A robot's forearm rolls about its own length. This part connects it to the reducer that turns it. Distances are along the roll axis from the reducer's output face, forward positive.

- Reducer output: Ø72, eight M5 threads, 10 mm deep, on Ø54.
- Fixed housing round it: Ø124, its face at −3 mm.
- Forearm flange: Ø122, face at +11 mm, with a pilot bore of Ø70, 5 mm deep, and six 6.6 mm holes on Ø104. Its screws come from the front, through 14 mm of flange.
- A cable tube with a Ø23 end must be held on the axis and run back through the reducer.
- Loads: 127 N m of torque and 260 N m of bending, both at peak.
- The forearm must come off without opening the reducer.
- Yearly need: 200.

Two bolt circles have to meet in 11 mm, so I turn a plain disc from C45, drill it and black it. Steel gives the six M6 threads full strength in a 13 mm thickness.

A recess 2 mm deep centres the disc on the Ø72 output. Its rim then ends 1 mm from the fixed housing. At the front, a 3 mm spigot of Ø69.96 centres the forearm. The M5 heads are sunk 6 mm deep inside this spigot, so the forearm fits over them, and it can come off while they stay tight.

Eight M5 screws of class 12.9, at about 10 kN each, hold 8 × 10 × 0.12 × 27 = 259 N m by friction, twice the torque. Bending adds 4 × 260 / (8 × 0.054) = 2.4 kN to the worst screw, well below its preload. The tube is pressed into the 23 mm centre bore.

The part in FreeCAD (millimetres):

```python
"""J4 output disc. J4 is the forearm's roll axis. Z runs forward along it; Z = 0 is the forearm flange's face, 11 mm in front of the reducer's output face."""

import math
import FreeCAD as App
import Part
from FreeCAD import Vector

FOREARM_LENGTH = 700
LEAD = 0.5  # lead-in chamfers
PLAY = 0.04  # comes off every pilot and spigot
NOSE_FACE = -112
NECK_END, NECK_FLANGE = 574, 122

WAVE_25 = dict(output=72, out_circle=54, out_screw=5, out_count=8)  # the hollow type, whose bearing takes 258 N m of tilt


def polar(radius, angle):
    return radius * math.cos(math.radians(angle)), radius * math.sin(math.radians(angle))


def ring(circle, count, start=0):
    return [polar(circle / 2, start + 360 * k / count) for k in range(count)]


def turned(profile):
    """Revolves (diameter, height) corners about Z."""
    points = [Vector(d / 2, 0, z) for d, z in profile]
    face = Part.Face(Part.makePolygon(points + points[:1]))
    return face.revolve(Vector(0, 0, 0), Vector(0, 0, 1), 360)


CLEARANCE = {5: 5.5}
HEAD = {5: 8.5}  # ISO 4762


def drilled(spots, d, top, depth):
    """Cylinders that run down from the height top."""
    return [Part.makeCylinder(d / 2, depth, Vector(x, y, top - depth)) for x, y in spots]


def stepped(start, *steps, lead=LEAD):
    """The corners of a shaft with steps of (diameter, up to), chamfered at both ends; a negative lead makes it a bore."""
    corners = []
    for d, end in steps:
        corners, start = corners + [(d, start), (d, end)], end
    (d0, low), (d1, top) = corners[0], corners[-1]
    return [(d0 - 2 * lead, low), (d0, low + abs(lead)), *corners[1:-1], (d1, top - abs(lead)), (d1 - 2 * lead, top)]


J4_OUTPUT = NECK_END - (FOREARM_LENGTH + NOSE_FACE - 3)
J4_DISC_THICK, J4_SPIGOT = 13, 70
J4_OUTPUT_GRIP = 8
J4_TUBE_SEAT = 23

outside = stepped(-J4_DISC_THICK, (NECK_FLANGE, 0), (J4_SPIGOT - PLAY, 3))
inside = stepped(-J4_DISC_THICK, (WAVE_25["output"], 2 - J4_DISC_THICK), (J4_TUBE_SEAT, 3), lead=-LEAD)
disc = turned(outside + inside[::-1])

# J4 output screws, with counterbores for their heads
size = WAVE_25["out_screw"]
spots = ring(WAVE_25["out_circle"], WAVE_25["out_count"])
thick = J4_DISC_THICK + 1
cuts = drilled(spots, CLEARANCE[size], J4_OUTPUT + thick, thick)
cuts += drilled(spots, math.ceil(HEAD[size] + 0.5), J4_OUTPUT + thick, thick - J4_OUTPUT_GRIP)

# forearm flange screws, M6 threads right through
cuts += drilled(ring(104, 6, 30), 6, 0, J4_DISC_THICK)

result = disc.cut(cuts)
Part.show(result)
```
